In a toy claw, this lever turns the push of a link into the closing swing of a jaw, and each claw has two, 40,000 a year. With its pivot on the base as datum, x rearward and y outward, the push link joins at (-4, 25) mm and the jaw at (-33.5, 6) mm with the claw shut; from there it turns 48.5° to open and 5.6° the other way, in a gap of 3.2 mm between base and jaw. All three pins have legs of 2.5 x 1.1 mm, and it is bent most by a full thumb push on a hard object at the tips of the wide-open jaws, with 39 N at the push link, 81 N at the jaw and 44 N at the base, of which 43 N acts square to the line from the base pivot to the push link.

The 3.2 mm gap suits a 3 mm plywood lever, laser-cut, and turning it over makes the other hand. Two arms meet at the push link's pivot: one 7 mm wide from the base pivot, and one 9.5 mm wide to the jaw.

The narrow arm is the one to check. The 43 N across it bends it most where the inner corner's radius begins, 13 mm from the base pivot: 43 x 13 / 24.5 = 23 MPa. Plywood is strongest along its face grain, so the grain follows this arm. A 3.5 mm radius in the corner between the arms keeps a crack from starting there.

The base end is an 8.6 mm eye, which leaves 2.9 mm of wood round its hole. All three holes are 2.8 mm, just over the 2.73 mm across the corners of the pin's legs.

CAD program (CadQuery, mm):

```python
"""Crank. Bell crank about pivot B."""

import math
import cadquery as cq

PLY = 3
B = cq.Vector(11.5, 28.5)  # crank on base
A = cq.Vector(7.5, 53.5)  # curved link on crank
C = cq.Vector(-22, 34.5)  # jaw on crank
PIVOT_HOLE = 2.8  # just passes the corners of a split pin's legs
ARM_W, SHORT_ARM_W, CROTCH_R = 9.5, 7, 3.5
SMALL_EYE = 8.6


def heading(v):
    return math.degrees(math.atan2(v.y, v.x))


apex, toe = A - B, C - B
short_arm = (
    cq.Workplane("XY")
    .transformed(offset=apex * 0.5, rotate=(0, 0, heading(apex)))
    .rect(apex.Length, SHORT_ARM_W)
    .extrude(PLY)
)
long_arm = (
    cq.Workplane("XY")
    .transformed(offset=(apex + toe) * 0.5, rotate=(0, 0, heading(apex - toe)))
    .slot2D((apex - toe).Length + ARM_W, ARM_W)
    .extrude(PLY)
)
eye = cq.Workplane("XY").circle(SMALL_EYE / 2).extrude(PLY)
holes = (
    cq.Workplane("XY")
    .pushPoints([(0, 0), (apex.x, apex.y), (toe.x, toe.y)])
    .circle(PIVOT_HOLE / 2)
    .extrude(PLY)
)

crotch = (apex + toe * 0.5) * 0.5
crank = (
    short_arm.union(long_arm)
    .edges("|Z")
    .edges(cq.selectors.NearestToPointSelector((crotch.x, crotch.y, PLY / 2)))
    .fillet(CROTCH_R)
    .union(eye)
    .cut(holes)
)

result = crank
```
